An operator's desk carries a 22 inch monitor at eye level. Support it from a foot plate on the desk.

- Foot plate: 100 x 50, its top is the datum. Its two screws are 74 apart and must stay reachable.
- The monitor's mounting plate is upright, centred 314 above the datum, with screws on a 100 x 100 square that are driven from behind.
- Monitor: 2.9 kg, 305 high. Someone may push its top edge with 100 N.
- Two 6 mm leads run from the monitor down through the foot, out of sight.
- Indoor use, 300 a year.

The leads have to be hidden, so the post is hollow: 40 x 40 x 2 mm square tube in S235, sawn to length, welded to both plates and powder coated. A flat side gives the mounting plate a straight seat to weld to, which a round tube would not.

The 40 mm width fits between the monitor's screws, which are 100 mm apart, and between the foot's screws at 74 mm. A driver reaches all of them.

The length is 370 mm, so the tube backs the mounting plate past its upper screws at 364 mm.

A 100 N push on the monitor's top edge acts about 466 mm above the foot. That is 46,600 N mm on a section modulus of 3,470 mm³, or 13 MPa, so strength is no concern. The 36 mm inside takes both leads easily. They enter at the open top, where a pressed-in plug with an 18 mm cable bush keeps them off the sawn edge.

The model, in build123d:

```python
"""Monitor post."""

from build123d import *

MONITOR_POST = (40, 40, 2)
MONITOR_POST_L = 370
X, Y, Z = Vector(1, 0, 0), Vector(0, 1, 0), Vector(0, 0, 1)
WAYS = {"x": X, "y": Y, "z": Z}
CUT = Mode.SUBTRACT


def about(size, middle=0):
    """The span of that size about a middle."""
    return middle - size / 2, middle + size / 2


def oblong(u, v, r=0):
    """The corners of a rectangle over two spans."""
    return [(u[0], v[0], r), (u[1], v[0], r), (u[1], v[1], r), (u[0], v[1], r)]


def sketch_plane(axis, level):
    return {"x": Plane.YZ.offset(level), "y": Plane.XZ.offset(-level), "z": Plane.XY.offset(level)}[axis]


def prism(axis, span, corners, mode=Mode.ADD):
    """Sketches an outline of corners (u, v, radius) and extrudes it over a span of the axis."""
    with BuildSketch(sketch_plane(axis, span[0])) as outline:
        Polygon(*[c[:2] for c in corners], align=None)
        for corner in corners:
            if len(corner) > 2 and corner[2]:
                fillet(outline.vertices().sort_by_distance((*corner[:2], 0))[0], corner[2])
    extrude(outline.sketch, amount=span[1] - span[0], dir=WAYS[axis], mode=mode)


def tube(axis, span, size):
    """Rectangular hollow section about the axis, with corners of twice its wall."""
    w, h, wall = size
    prism(axis, span, oblong(about(w), about(h), 2 * wall))
    prism(axis, span, oblong(about(w - 2 * wall), about(h - 2 * wall), wall), CUT)


with BuildPart() as p:
    tube("z", (0, MONITOR_POST_L), MONITOR_POST)

result = p.part
```
